Bedding stored under a bed needs a clean surface between it and the floor, closed against dust at the sides and foot. From a point on the floor at the headboard's face, midway across, the side rails' inner faces are 904 mm to each side and the footboard's inner face is 2,045 mm away. Rails and footboard have undersides 40 mm above the floor, 37 and 62 mm wide. Two round feet, 34 mm across, stand under the footboard 920 mm to each side and 2,066 mm away. A 30 mm square leg comes down on the centre line, 12 to 42 mm from the headboard, and lifts when the bed opens. The floor carries the stored weight. The piece must be removable for cleaning; 1,000 are made a year.

Since the floor takes the weight, a 1 mm nonwoven sheet is enough, and it folds small for packing. It lies flat between the rails. On three sides a flap rises 38 mm and turns outward in a 24 mm rim under the rail or footboard. The remaining 2 mm of height is for hook-and-loop tape 20 mm wide, which can be pressed on from outside and peeled off.

The side flaps stop 24 mm short of the footboard, and the foot flap 24 mm short of each rail. The corners therefore stay open and the rims clear the two feet. The head side has no flap.

A round-ended notch, 50 mm wide and 70 mm deep, lets the leg stand directly on the floor with 10 mm free on each side.

The model, in CadQuery:

```python
"""Bottom sheet. Dust sheet: it lies on the floor, which carries what is stored, and three flaps rise to the tapes"""

import cadquery as cq

TAPE_W, TAPE_T = 20, 2  # hook-and-loop tape
CLOTH = 1
RAIL_X = 904
RAIL_L = 2045
RAIL_Z = 40
SHEET_RIM, SHEET_NOTCH = TAPE_W + 4, (70, 50)
SHEET_X, SHEET_Y = RAIL_X - SHEET_RIM, SHEET_RIM - RAIL_L
LEFT = (-1, 0, 0)
RIGHT = (1, 0, 0)
FRONT = (0, -1, 0)

rise = RAIL_Z - TAPE_T


def flap(plane, length):
    """Strip with two bends: out along x, up by the rise and out again, inner radius CLOTH."""
    t = CLOTH
    inner, outer = SHEET_RIM - t, SHEET_RIM  # faces of the upright
    end = 2 * SHEET_RIM - t
    return (
        cq.Workplane(plane)
        .moveTo(0, 0)
        .lineTo(outer - 2 * t, 0)
        .tangentArcPoint((outer, 2 * t), relative=False)
        .lineTo(outer, rise - 2 * t)
        .tangentArcPoint((outer + t, rise - t), relative=False)
        .lineTo(end, rise - t)
        .lineTo(end, rise)
        .lineTo(inner + 2 * t, rise)
        .tangentArcPoint((inner, rise - 2 * t), relative=False)
        .lineTo(inner, 2 * t)
        .tangentArcPoint((inner - t, t), relative=False)
        .lineTo(0, t)
        .close()
        .extrude(length)
    )


side = flap(cq.Plane((SHEET_X, 0, 0), RIGHT, FRONT), -SHEET_Y)
front = flap(cq.Plane((SHEET_X, SHEET_Y, 0), FRONT, LEFT), 2 * SHEET_X)
notch = cq.Workplane("XY").slot2D(2 * SHEET_NOTCH[0], SHEET_NOTCH[1], 90).extrude(CLOTH)  # for the leg

result = (
    cq.Workplane("XY", origin=(-SHEET_X, SHEET_Y, 0))
    .box(2 * SHEET_X, -SHEET_Y, CLOTH, centered=False)
    .cut(notch)
    .union(side)
    .union(side.mirror("YZ"))
    .union(front)
)
```
